- Purpose: a firm seat for a motor shaft's front ball bearing inside an aluminium flange.
- Datum: the floor of the flange's bearing seat.
- Flange: bore 58 H7 from 0 to 14.8; about 5.5 mm of aluminium round it.
- Bearing: 52 mm outside, 15 wide, standing on the floor. It must slide in by hand after this part is fitted.
- A plate clamps the bearing's outer ring against the floor and must touch nothing else here.
- Load: 811 N radial, in a fixed direction, while the shaft turns at up to 5000 rpm.
- Temperature: up to 70 K above the workshop's.
- Yearly need: 8,000.

Bare aluminium would grow away from the bearing when warm, so this ring has to grow as the bearing does: steel C45, turned from tube.

It is shrunk into the flange. The outside is 58.09 js6, which gives 0.05 to 0.10 mm of interference. Seventy kelvin takes about 0.04 of that, so even the loosest pair stays tight.

The squeeze also closes the bore, by about 0.03 mm. I turn it to 52.05, and some 0.02 is left for the bearing to slide. A general tolerance would use that up, so the bore has limits of its own, 52.05 to 52.07, measured before the ring is shrunk in: the tightest pair closes it by about 0.035, which still leaves 0.015. The model below is built at the lower limit and notes both. The wall is then 3 mm.

Length is 14.6. The ring ends 0.2 below the flange's face and 0.4 below the bearing's, so the clamping plate bears on the bearing alone. Chamfers of 0.4 at both ends guide the liner into the flange and the bearing into the liner.

The part in OpenSCAD (millimetres):

```openscad
// Front liner.

$fn = 192;

EDGE = 0.4;  // chamfer of small seats
SHRINK_FIT = 0.09;  // liners in their castings; 70 K of warming takes 0.04 of it
FRONT_BEARING = [25, 52, 15, 33.6];
NIP = 0.2;  // the outer ring stands so far out of the flange, and 0.08 at its narrowest, so that the holding plate clamps it
LINER_PLAY = 0.05;  // shrinking in closes a liner's bore by 0.03, and the bearing still slides
LINER_SHORT = 0.2;
FRONT_LINER = [FRONT_BEARING[1] + LINER_PLAY, 58, FRONT_BEARING[2] - NIP - LINER_SHORT];  // bore, outside, length; limits of the bore before shrinking in: 52.05 to 52.07

module sleeve(sizes) {
    bore = sizes[0];
    outside = sizes[1];
    length = sizes[2];
    r_in = bore / 2;
    r_out = (outside + SHRINK_FIT) / 2;

    rotate_extrude()
        polygon([
            [r_in + EDGE, 0],
            [r_out - EDGE, 0],
            [r_out, EDGE],
            [r_out, length - EDGE],
            [r_out - EDGE, length],
            [r_in + EDGE, length],
            [r_in, length - EDGE],
            [r_in, EDGE]
        ]);
}

sleeve(FRONT_LINER);
```
